- Finger key on the top edge of a toy's remote control, at the right; 200,000 a year.
- Datum: middle of the key on that edge; x to the right, y up, z 0 at the remote's face.
- Opening in the two shells, which part at z −9: 14.4 mm long in front, 15.1 at the parting. It runs from z −2.4 back to −13.4 at the inner end and −10 at the outer. The shells are 1.5 mm thick.
- Circuit board: top at z −11, below the edge from about y −3. Its outer end is at x 6.1 there and at x 6.5 by y −5.7.
- Side-push switch on it: button 1.7 mm wide, z −10.6 to −10, tip at y −2.75. It clicks at 1.6 N after 0.25 mm.
- Fingers press anywhere along the key, which must not fall out.

The button sits far back, at z −10.3, and a finger presses about 3 mm in front of it, so the key would tip forward over its switch. Two runners, one at each end, reach down over the board to y −5.7 and bear on it, which stops that. They don't keep the key level when a finger presses one end, 7 mm from the button. Then the lug at the other end rises, by 0.65 mm at most, until it meets the shell, and the key turns about that lug and pushes the button.

On the board of the brief the outer runner has too little under it: its tip starts at x 6 and the board ends at x 6.5, and the key's side play can take 0.3 mm of that. The board's designer is therefore asked to make the board 1 mm longer at this end, for which the shells have room. It then ends at x 7.5 and carries the whole runner, which reaches x 7.2, even with that play.

The cap is a wedge that fills the opening with 0.2 to 0.6 mm to spare. It stands 1.7 mm above the edge and has bevelled sides. It is hollow, with walls of about 1.1 mm, since a solid block would sink as it cools. A rib 0.7 mm wide crosses the hollow and ends at y −2.75, right on the button. It is six tenths as thick as the top it stands on; a rib as thick as that top, 1.2 mm, would leave a sink line across the face that the finger presses.

Lugs at both ends reach 7.7 mm from the middle, past the opening, so the key is trapped once the shells close and needs no fastener. It is injection moulded in ABS, parted at the top of the lugs and gated on the outer one, where the mark is hidden.

The model, in FreeCAD, doesn't draw the board.

```python
"""Right shoulder key."""

import FreeCAD as App
import Part
from FreeCAD import Vector
from math import acos, cos, radians, tan

DRAFT = 1
R_WALL = 1.5
R_SEAM = -9
SHOULDER_KEY_L = 14
SHOULDER_KEY_Z, SHOULDER_KEY_BACK, SHOULDER_KEY_H = -2.6, (-13.2, -9.8), 1.7  # its front edge; its rear edge at the inner and at the outer end
SHOULDER_KEY_FOOT, SHOULDER_KEY_LUG = -R_WALL - 0.65, SHOULDER_KEY_L / 2 + 0.7  # top and reach of the lugs that keep it in
SHOULDER_KEY_PUSH = SHOULDER_KEY_FOOT - 0.6  # the face that presses its switch
R_BOARD_Z = -11


def oblong(x0, x1, y0, y1, r=0):
    return [(x0, y0, r), (x1, y0, r), (x1, y1, r), (x0, y1, r)]


def corners(points):
    """Each corner with its radius and the directions into and out of it."""
    at = [Vector(p[0], p[1], 0) for p in points]
    return [(p, points[k][2] if len(points[k]) > 2 else 0, (p - at[k - 1]).normalize(), (at[(k + 1) % len(at)] - p).normalize()) for k, p in enumerate(at)]


def inset(points, d):
    """The outline moved inward by d."""
    turn = 1 if sum(a[0] * b[1] - a[1] * b[0] for a, b in zip(points, points[1:] + points[:1])) > 0 else -1
    moved = []
    for p, r, a, b in corners(points):
        q = p + Vector(-a.y - b.y, a.x + b.x, 0) * (turn * d / (1 + a.dot(b)))
        moved.append((q.x, q.y, r and max(r - d * turn * (1 if a.cross(b).z > 0 else -1), 0.2)))
    return moved


def outline(points, z=0):
    """A wire through (x, y) or (x, y, corner radius) at height z."""
    ends, edges = [], []
    for p, r, a, b in corners(points):
        p, half = p + Vector(0, 0, z), acos(min(a.dot(b), 1)) / 2
        middle = p + (b - a).normalize() * (r * (1 / cos(half) - 1)) if r else None
        ends.append((p - a * (r * tan(half)), middle, p + b * (r * tan(half))))
    for (start, middle, end), after in zip(ends, ends[1:] + ends[:1]):
        if middle is not None:
            edges.append(Part.Arc(start, middle, end).toShape())
        edges.append(Part.makeLine(end, after[0]))
    return Part.Wire(edges)


def stack(*levels):
    """A ruled solid through (z, outline) levels."""
    return Part.makeLoft([outline(points, z) for z, points in levels], True, True)


def prism(points, z0, z1, draft=DRAFT):
    """The outline at z0, drawn to z1 and narrowing by the draft (widening, if that is negative)."""
    return stack((z0, points), (z1, inset(points, abs(z1 - z0) * tan(radians(draft)))))


def shoulder_key_plan(side, grow=0):
    """A wedge of (x, z), deep at its inner end."""
    half, (inner, outer) = SHOULDER_KEY_L / 2, SHOULDER_KEY_BACK
    return inset([(side * x, z, r) for x, z, r in ((-half, inner, 1), (half, outer, 1.6), (half, SHOULDER_KEY_Z, 1.6), (-half, SHOULDER_KEY_Z, 1))], -grow)


def shoulder_key_room(side, depth):
    return prism(shoulder_key_plan(side, -depth), 1.1 - SHOULDER_KEY_FOOT, depth + 0.1 - SHOULDER_KEY_H, 1)


side = 1

half, foot, pad = SHOULDER_KEY_L / 2, SHOULDER_KEY_FOOT, R_BOARD_Z + 0.2
cap = shoulder_key_plan(side)
upright = App.Placement(Vector(0, 0, 0), App.Rotation(Vector(1, 0, 0), 90))  # its z runs down the remote

key = stack((-foot, cap), (-0.7, inset(cap, 0.05)), (-SHOULDER_KEY_H, inset(cap, 0.9)))
key = key.cut(shoulder_key_room(side, 1.1))
rib = oblong(-0.33, 0.33, pad, SHOULDER_KEY_Z - 0.6)  # presses the switch; with its draft it meets the 1.2 top at 0.7, and a thicker one would sink the face
key = key.fuse([prism(rib, -foot, -SHOULDER_KEY_PUSH, 0.6), prism(rib, -foot, -0.8, -0.6).common(shoulder_key_room(side, 0.6))]).removeSplitter()
for s in (-1, 1):  # lugs, and runners on the board, without which it would tip over its switch
    lug = prism([(s * x, z) for x, z, _ in oblong(half - 1.05, SHOULDER_KEY_LUG, pad, SHOULDER_KEY_Z - 1.3)], -foot, 1 - foot)
    key = key.fuse(lug).removeSplitter()
    runner = prism([(s * x, z) for x, z, _ in oblong(half - 1, half + 0.2, pad + 0.05, R_SEAM + 0.2)], 1 - foot, 5.7, 0.6)
    key = key.fuse(runner).removeSplitter()

result = key.transformed(upright.toMatrix())
Part.show(result)
```
